On each side of a sweeper's nose, a range sensor looks out through a 50 mm round hole in a formed ASA panel, 3.3 mm thick. The part to design holds the sensor behind this hole and closes the space around it. Take the panel's outer face as datum, with the sensor's axis square to it through the hole's centre. The sensor has a round snout, 24 mm across and 10 mm long, on a body of 36 by 32 mm; the snout's face lies 18 mm behind the datum, and the body's front 28 mm. From the whole of that face, the view must be free to 25° on every side. Nothing may stand proud of the panel, which meets rain, sun and temperatures from -10 to 40 °C. The sensor weighs 35 g. Yearly need: 400.

Four hundred small round pieces a year do not justify a mould, so the cup is printed. ASA stands sunlight and bonds well to a panel of the same plastic.

A 49.4 mm spigot centres the cup in the 50 mm hole and ends flush with the outside. Behind the panel a 58 mm flange gives a glue land about 4 mm wide.

The inside opens from 30 mm, 20 mm deep, to 45 mm at the mouth. A ray from the edge of the snout's face clears the mouth up to atan((22.5 − 12) / 18) = 30°, more than the 25° asked.

The snout slides into a 24.4 mm bore, 8 mm long, and the sensor's body stops against the cup's rear face at 28 mm. That sets its depth without a gauge, and glue holds it there.

The cup prints mouth up, standing on its 34 mm neck. Its outside widens by 12 mm over 16 mm of height, 37° from vertical, so it needs no supports.

CAD program (OpenSCAD, mm):

```openscad
// Sensor cup.

$fn = 96;

NOSE_WALL = 3.3;

// Half section (r, z), revolved about z.
rotate_extrude()
    polygon([
        [22.5, 0], [24.7, 0], [24.7, -NOSE_WALL], [29, -NOSE_WALL], [29, -6],
        [17, -22], [17, -28], [12.2, -28], [12.2, -20], [15, -20]
    ]);
```
